- What it does: holds two charging contacts in a slot in a mower's nose, where the sprung fingers of a dock touch them. It must insulate them from each other at 21.5 V and 5 A.
- Datum: centre of the slot's floor, looking at the nose. The slot is 244 x 16 mm at its floor with 4 mm corners, and opens slightly to the front. The wall behind is 3 mm thick.
- Contacts: brass strips 44 x 9 x 1 mm, centred 94 mm left and right, each with two M3 screws 30 mm apart.
- The inner screw of each strip carries the current, in a brass spacer 5 mm across and 5.5 mm long that passes panel and wall.
- Two 4.2 mm screws, 30 mm left and right, go through panel and wall into the chassis.
- Rain, wet grass, sun, 0 to 45 °C.
- 20,000 a year.

Insulation, weather and a cheap flat shape point to a moulded tray in ASA, from a plain two-plate mould without slides.

The spacer sets the floor: 5.5 mm less the 3 mm wall leaves 2.5 mm, and the floor takes 2.2 mm of it. The current-carrying screws then clamp metal only, so that plastic that creeps can't loosen the joint. A 2.5 mm floor doesn't ensure this: the spacer ends just flush, and if floor and wall each come out 0.1 mm thick, the plastic stands 0.2 mm above it and takes the clamping force. With 2.2 mm the spacer stands 0.3 mm proud, and still 0.1 mm with both at their thickest. The outer screw holds the strip down on the floor, so the spacer stands out behind the wall. Their holes are 5.2 mm for the spacers; the outer screws carry no current and get plain 3.4 mm holes.

The tray is 243 x 15 mm at its back, 0.5 mm clear of the slot all round. Its floor inside is 11 mm wide, so a 9 mm strip lies flat with 1 mm to spare each side. The rim stands 8 mm high, 4.8 mm in front of the strips, which shields them from knocks. Rim and pocket are drafted by 1.5 degrees. Two 4.8 mm holes let the chassis screws through. A small cored boss stands in the middle.

CAD program (CadQuery, mm):

```python
"""Charging panel. A tray in the slot over the bumper; z points ahead."""

import math
import cadquery as cq

FLOOR = 2.2  # with the 3 mm wall behind it, 0.3 less than the brass spacers' length
SIDES = (1, -1)
BIG_CLEAR = 4.8
M3_CLEAR = 3.4
SLOT_W = 244
SLOT_H = 16
CONTACT_X = 94
CONTACT_SCREWS = 30
NOSE_SCREW_X = 30
LIVE_SCREW_X = CONTACT_X - CONTACT_SCREWS / 2
SPACER_D = 5


def tan(degrees):
    return math.tan(math.radians(degrees))


def edge(inset):
    """The slot's outline, moved inward by inset."""
    return cq.Sketch().rect(SLOT_W - 2 * inset, SLOT_H - 2 * inset).vertices().fillet(4 - inset)


def boss(d, z0, z1, draft=0.75):
    """A drafted round boss that stands on z0 and is d across at its tip z1."""
    height = z1 - z0
    return (
        cq.Workplane("XY", origin=(0, 0, z0))
        .circle(d / 2 + height * tan(draft))
        .extrude(height, taper=draft)
    )


def contact_screws():
    return [s * CONTACT_X + k * CONTACT_SCREWS / 2 for s in SIDES for k in SIDES]


def contact_hole(x):
    """The two screws that carry the current stand in brass spacers, so that they clamp metal only."""
    return SPACER_D + 0.2 if abs(x) == LIVE_SCREW_X else M3_CLEAR


pocket = cq.Workplane("XY", origin=(0, 0, FLOOR)).placeSketch(edge(2.5)).extrude(9 - FLOOR, taper=-1.5)

panel = (
    cq.Workplane("XY")
    .placeSketch(edge(0.5))
    .extrude(8, taper=1.5)
    .cut(pocket)
    .union(boss(6, FLOOR - 1, 6, draft=5))
    .cut(boss(2.6, -1, 4, draft=5))
)

panel = (
    panel.faces("<Z")
    .workplane(origin=(0, 0, 0))
    .pushPoints([(s * NOSE_SCREW_X, 0) for s in SIDES])
    .hole(BIG_CLEAR)
)
for d in (SPACER_D + 0.2, M3_CLEAR):
    panel = (
        panel.faces("<Z")
        .workplane(origin=(0, 0, 0))
        .pushPoints([(x, 0) for x in contact_screws() if contact_hole(x) == d])
        .hole(d)
    )

result = panel
```
